Close the left wheel bay of a robot vacuum cleaner from above. Datum: machine centre, floor; x left, y aft, z up.

- Bay rim at z = 30: x 84.5 to 127, y −51.8 to 50.4, walls 1.6. Posts at (80, −54.5), (131.3, −6); a hollow one, open below, at (82, 52.4).
- Tyre: Ø60, x 89 to 105, axle at y 15.3, z 30.
- Gear arm: swings on y −35, z 30, on a Ø28 sleeve in the inner wall and a Ø8 stub in the outer. The chassis holds their lower halves. It must stop at z 52.4, with up to 35 N.
- Its horn sweeps x 97 to 121, y −44 to −25, up to z 62.
- Spring: 5.5 N, pulls forward from (113, 29.3, 58.4).
- Microswitch: lies at z 54, holes at (98.3, −21), (91.8, −21).
- Shell: stay below z 64, and outboard of x 84.5 above z 46.

100,000 a year.

The tyre needs a roof at 63 mm, but the spring and the switch need the room above the gear arm. So the cover has two heights, in ABS 1.6 mm thick.

Over the arm the roof's underside lies at 52.4 mm and is the upper stop. Over the tyre rises a drum of 31.6 mm inside radius, 1.6 mm clear of the tread. An opening of 27 x 22 mm lets the arm's horn through.

The walls hold the upper halves of both pivots, bored 28.1 and 8.3 mm. Their flanks lean 3.2 degrees, since the mould's halves shut on each other there.

Three pegs in the bay's corners locate the cover before it is screwed down: through two ears from above, and into a boss from below. A 5 mm post, up to 62 mm, anchors the spring, with a screw hole in its top to keep the hook on. The switch sits on a 1.9 mm peg and one screw.

CAD program (build123d, mm):

```python
"""Left wheel cover."""

import functools
from math import asin, atan2, cos, degrees, dist, radians, sin, tan
from build123d import *

SIDES = (1, -1)  # left, right
THIN = 1.6  # small mouldings
DRAFT = 1.0
RIB_DRAFT = 0.6
THIN_FILLET = 0.8
SHUT_LEAN = 3.2  # the edges of openings in which the mould's halves shut on each other
PILOT_29, CLEAR_29, BOSS_29 = 2.3, 3.3, 6.4  # ST2.9 tapping screws
PILOT_22 = 1.7
BOSS_22 = 5.0
TYRE_D = 60
ARM_X, PIVOT_Y, PIVOT_Z, WHEEL_DROP = 106, -35, 30, 21  # the pivot lies level with the axle, so that thrust lifts the body little
ARM_HALF = 14
ARM_CURVE = 42
STUB_D = 8
WHEEL_STAGES = [(0.5, 12, 36), (0.5, 12, 36), (0.6, 13, 37), (0.7, 12, 30)]
FINGER_R = 27
HORN_LEAN = 12
WHEEL_BAY = (84.5, 127, -51.8, 50.4)
WHEEL_COVER_EARS, WHEEL_COVER_BOSS, COVER_EAR_T = [(80, -54.5), (131.3, -6)], (82, 52.4), 3.2
ANCHOR_AT, ANCHOR_TOP, LIFT_SWITCH_X = (113, 26), 62, 95


def polar(r, angle, about=(0, 0)):
    return about[0] + r * cos(radians(angle)), about[1] + r * sin(radians(angle))


def centres(stage):
    return stage[0] * (stage[1] + stage[2]) / 2


AXLE_Z = TYRE_D / 2
ARM_STEPS = [degrees(2 * asin(centres(stage) / 2 / ARM_CURVE)) for stage in WHEEL_STAGES]
ARM_L = 2 * ARM_CURVE * sin(radians(sum(ARM_STEPS) / 2))
ARM_SLOPE = degrees(asin((PIVOT_Z - AXLE_Z) / ARM_L))
ARM_SWING = degrees(asin((PIVOT_Z - AXLE_Z + WHEEL_DROP) / ARM_L)) - ARM_SLOPE
ARM_START = 90 - ARM_SLOPE + sum(ARM_STEPS) / 2
ARM_CENTRE = polar(-ARM_CURVE, ARM_START)
SHAFTS = [polar(ARM_CURVE, ARM_START - sum(ARM_STEPS[:k]), ARM_CENTRE) for k in range(5)]
AXLE_Y = PIVOT_Y + SHAFTS[4][0]
SHELF = PIVOT_Z + ARM_CENTRE[1] + ARM_CURVE + ARM_HALF  # the arm's back stops against the wheel cover here
LIFT_SWITCH_Y = PIVOT_Y + FINGER_R * sin(radians(ARM_SWING - HORN_LEAN)) + 2 + 6.1
LIFT_PEG, LIFT_SCREW = ((LIFT_SWITCH_X + side * 3.25, LIFT_SWITCH_Y) for side in SIDES)  # the switch's holes are 6.5 apart


def rect(x0, x1, y0, y1, r=0):
    with BuildSketch() as outline:
        with Locations(((x0 + x1) / 2, (y0 + y1) / 2)):
            if r:
                RectangleRounded(abs(x1 - x0), abs(y1 - y0), r)
            else:
                Rectangle(abs(x1 - x0), abs(y1 - y0))
    return outline.sketch


def centred(w, h, r=0):
    return rect(-w / 2, w / 2, -h / 2, h / 2, r)


def discs(d, *places):
    with BuildSketch() as outline:
        with Locations(*(places or [(0, 0)])):
            Circle(d / 2)
    return outline.sketch


def figure(*points, r=0):
    """A closed outline through points, its corners rounded by r. A point in a list is the middle of an arc."""
    path = [*points, points[0]]
    edges = [Edge.make_three_point_arc(path[k - 1], tuple(point), path[k + 1]) if isinstance(point, list) else Edge.make_line(point, path[k + 1])
             for k, point in enumerate(points) if not isinstance(path[k + 1], list)]
    with BuildSketch() as outline:
        add(Face(Wire(edges)))
        if r:
            fillet(outline.vertices(), r)
    return outline.sketch


def link(a, b, w):
    """A bar with round ends from a to b."""
    with BuildSketch() as outline:
        with Locations(Location(((a[0] + b[0]) / 2, (a[1] + b[1]) / 2), degrees(atan2(b[1] - a[1], b[0] - a[0])))):
            SlotCenterToCenter(dist(a, b), w)
    return outline.sketch


def arch(d):
    """The upper half of a bore about the arms' pivot, seen along it; its flanks lean open."""
    r, y, at = d / 2, PIVOT_Y, (PIVOT_Y, PIVOT_Z)
    mouth = r / cos(radians(SHUT_LEAN)) + tan(radians(SHUT_LEAN))
    return figure((y + mouth, PIVOT_Z - 1), polar(r, SHUT_LEAN, at), list(polar(r, 90, at)), polar(r, 180 - SHUT_LEAN, at), (y - mouth, PIVOT_Z - 1))


def prism(outlines, z0, z1, draft=0, on=Plane.XY):
    """Solids from z0 to z1 above a plane, which narrow by the draft from z0 on."""
    solids = []
    for outline in outlines if isinstance(outlines, list) else [outlines]:
        for face in outline.faces():
            face, rise = face if face.normal_at().Z > 0 else -face, Vector(0, 0, abs(z1 - z0))
            solid = Solid.extrude_taper(face, rise, draft) if draft else Solid.extrude(face, rise)
            solids.append(on.offset(z0).location * (solid if (solid.center().Z > 0) == (z1 > z0) else solid.mirror(Plane.XY)))
    return solids


def level(shape, z):
    """The edges of a shape that lie at height z."""
    return shape.edges().filter_by(lambda edge: all(abs((edge @ t).Z - z) < 1e-4 for t in (0, 0.4, 1)))


def roots(shape, z):
    """The edges along which walls and posts stand on a floor at height z."""
    floor = max((face for face in shape.faces().filter_by(Plane.XY) if abs(face.center().Z - z) < 1e-4), key=lambda face: face.bounding_box().diagonal)
    return [edge for edge in level(shape, z) if edge not in floor.outer_wire().edges()]


def rounded(solid, z, r):
    """A solid with its edges at height z rounded."""
    return solid.fillet(r, level(solid, z))


def footed(solids, z, r, way=1):
    """Walls or posts with a fillet all round the foot, as they stand up (1) or down (-1) from a floor at height z."""
    floor = prism(centred(400, 400), z, z - way * 50)[0]
    whole = floor.fuse(*solids).solid()
    return (whole.fillet(r, roots(whole, z)) - floor).solids()


def pad(outlines, z0, z1, draft=0, on=Plane.XY):
    add(prism(outlines, z0, z1, draft, on))


def pocket(outlines, z0, z1, draft=0, on=Plane.XY):
    add(prism(outlines, z0, z1, draft, on), mode=Mode.SUBTRACT)


def pivot_seats(reach):
    """The left cover's halves of the two pivots, which reach this far beyond its walls."""
    x0, x1 = WHEEL_BAY[:2]
    return prism(arch(2 * ARM_HALF + 0.1), x0 - reach, x0 + 3, on=Plane.YZ) + prism(arch(STUB_D + 0.3), x1 - 3, x1 + reach, on=Plane.YZ)


@functools.cache
def make_left_wheel_cover():
    """. It closes the wheel bay and both pivots, and carries the spring's anchor and the lift switch."""
    x0, x1, y0, y1 = WHEEL_BAY
    top = SHELF + THIN

    def hood(inset):
        """The bay's walls and roof, and the drum over the tyre."""
        r, roof = THIN + THIN_FILLET - inset, top - inset
        bay = rounded(prism(rect(x0 + inset, x1 - inset, y0 + inset, y1 - inset, 3 - inset), PIVOT_Z, roof, RIB_DRAFT)[0], roof, r)
        drum = prism(discs(TYRE_D + 6.4 - 2 * inset, (AXLE_Y, AXLE_Z)), 80, 115, on=Plane.YZ)[0] & prism(rect(x0 + inset, ARM_X + 2.2 - inset, -60, 60), PIVOT_Z, 70, RIB_DRAFT)[0]
        rims = drum.edges().filter_by(lambda edge: edge.center().Z > PIVOT_Z + 1)
        return [bay, (drum.solid().fillet(r, rims) & prism(rect(0, 150, -60, 60), SHELF - 3, 70)[0]).solid()]

    with BuildPart() as cover:
        bay, drum = hood(0)
        add([bay, drum])
        add(footed([drum], top, THIN_FILLET)[0] & prism(rect(x0 + 3, x1, y0, y1), top, 70)[0])
        add(footed(prism(discs(BOSS_22, ANCHOR_AT), top, ANCHOR_TOP, RIB_DRAFT), top, THIN_FILLET))
        pad([link(WHEEL_COVER_EARS[0], (x0 + 2, y0 + 2), 7), link(WHEEL_COVER_EARS[1], (x1 - 1, WHEEL_COVER_EARS[1][1]), 7)], PIVOT_Z, PIVOT_Z + COVER_EAR_T, DRAFT)
        pad(link(WHEEL_COVER_BOSS, (x0 + 1.5, y1 - 1.5), BOSS_29 - 0.4), PIVOT_Z, PIVOT_Z + 10, DRAFT)
        add(hood(THIN), mode=Mode.SUBTRACT)
        corners = [(x1 - 3, y0 + 3), (x1 - 3, y1 - 3), (x0 + 3, y1 - 3)]  # pegs in three corners of the bay locate it
        pad(discs(3.6, *corners), SHELF + 0.2, PIVOT_Z, RIB_DRAFT)
        pad(discs(2.7, *corners), PIVOT_Z, PIVOT_Z - 3, 8)
        pocket(rect(ARM_X - 10, ARM_X + 17, PIVOT_Y - 11, PIVOT_Y + 11, 1.5), SHELF - 1, top + 1)
        add(pivot_seats(1), mode=Mode.SUBTRACT)
        pad(discs(1.9, LIFT_PEG), top, top + 4)
        pad(discs(4.4, LIFT_SCREW), SHELF, SHELF - 3.2, DRAFT)
        pocket(discs(1.5, LIFT_SCREW), SHELF - 4, top)
        pocket(discs(PILOT_22, ANCHOR_AT), ANCHOR_TOP, top, RIB_DRAFT)
        pocket(discs(CLEAR_29, *WHEEL_COVER_EARS), PIVOT_Z, PIVOT_Z + COVER_EAR_T)
        pocket(discs(PILOT_29, WHEEL_COVER_BOSS), PIVOT_Z, PIVOT_Z + 8.5)
    return cover.part


result = make_left_wheel_cover()
```
